Objects held by a robot hand lie partly against the first link of each finger, which needs a soft, non-slip face on its palm side. With x measured from the knuckle's axis, the face sits on a flat plastic plate 7.8 mm below that axis, from x 8.5 to 31 and 17.2 mm wide. Four M1.6 cap screws hold the plate at x 14.5 and 24, 6.1 mm either side of the middle. Their heads are 3 mm across and stand 1.6 mm out of it, and they must stay reachable and never touch the object. When the finger curls, the next link folds in at the front end, beyond x 28.5 and within 4.3 mm of the middle. When the knuckle bends fully, the palm's edge passes 10.8 mm below the axis. A grip presses with about 12 N. At four to a hand, 600 are needed a year.

The grip needs friction and some give, so the pad is NBR, pressed in a two-plate mould that parts at the flat back.

It is 2.5 mm thick, which puts its face 10.3 mm below the knuckle's axis. That clears the palm's edge by 0.5 mm and sinks the screw heads 0.9 mm below the flat face. Holes of 3.4 mm leave the heads free, so plate and pad come off together.

Eight cross grooves, 0.6 mm wide and about 0.2 mm deep at 2 mm spacing, give edges that bite on a smooth object. They run on round the flanks, which have a 2 mm radius so that an object can also lie against the pad's side. A 3 mm radius would take away too much rubber beside the screws: the outer edges of their heads would lie only about 0.2 mm under the flank, and a 12 N grip on the side squeezes the rubber by about as much, so they could touch the object. The 2 mm radius leaves the heads over 0.5 mm deep there. The palm cover's designer is asked to bring the corners of the relief in the palm's edge from 3.5 to 2.5 mm radius, since the fuller flank would otherwise pass them with less than 0.1 mm to spare. Both ends slope up to a thin edge. A notch 8.6 mm wide at the front takes the next link as it folds in.

CAD program (CadQuery, mm):

```python
"""Proximal pad."""

import cadquery as cq

PAD_Z, PAD_W, PAD_SEAT_Z, PAD_SCREW_Y = -10.3, 17.2, -7.8, 6.1  # the rubber is bonded to a carrier, and the screws bear on that
PAD_FLANK_R, PAD_GROOVE_W, PAD_GROOVE_DEPTH = 2, 0.6, 0.25  # the grooves run on round the flanks; a larger radius leaves too little rubber beside the screws' heads
PROXIMAL_PAD_X = (8.5, 31)
PAD_NOTCH_X = 28.5
PROXIMAL_SCREWS_X = (14.5, 24)
FORK_Y = 4.3
FLOOR_Z = -7


def pad_block(span, underside, screws, grooves):
    """The rubber on a digit's palm side: a grooved profile with rounded flanks, and holes for the screws' heads."""
    (start, end), low, edge = span, min(corner[1] for corner in underside), PAD_SEAT_Z - 0.4

    def section(x, inset=0.0):
        half, z, r = PAD_W / 2 + 0.05 - inset, low - 0.02 + inset, PAD_FLANK_R - inset
        return (
            cq.Workplane("YZ", origin=(x, 0, 0))
            .moveTo(-half, 0)
            .lineTo(-half, z + r)
            .tangentArcPoint((r, -r))
            .lineTo(half - r, z)
            .tangentArcPoint((r, r))
            .lineTo(half, 0)
            .close()
            .val()
        )

    sections = [section(0)]
    for x in grooves:
        sections += [section(x - PAD_GROOVE_W / 2), section(x, PAD_GROOVE_DEPTH), section(x + PAD_GROOVE_W / 2)]
    sections.append(section(end + 1))
    ribbed = cq.Workplane(obj=cq.Solid.makeLoft(sections, True))

    return (
        cq.Workplane("XZ")
        .polyline([(end, edge), (end, PAD_SEAT_Z), (start, PAD_SEAT_Z), (start, edge), *underside])
        .close()
        .extrude(PAD_W / 2, both=True)
        .faces("<Z")
        .edges("|Y")
        .fillet(3)
        .intersect(ribbed)
        .faces(">Z")
        .workplane(origin=(0, 0, PAD_SEAT_Z))
        .pushPoints([(x, y) for x in screws for y in (-PAD_SCREW_Y, PAD_SCREW_Y)])
        .hole(2 * 1.7)
    )


pad = pad_block(PROXIMAL_PAD_X, [(11.5, PAD_Z), (28.5, PAD_Z)], PROXIMAL_SCREWS_X, [13.25 + 2 * k for k in range(8)])

# the middle link folds into this notch
notch = (
    cq.Workplane("XY", origin=(PAD_NOTCH_X, 0, FLOOR_Z - 8))
    .box(36 - PAD_NOTCH_X, 2 * FORK_Y, 8, centered=(False, True, False))
    .edges("|Z")
    .fillet(1.5)
)

result = pad.cut(notch)
```
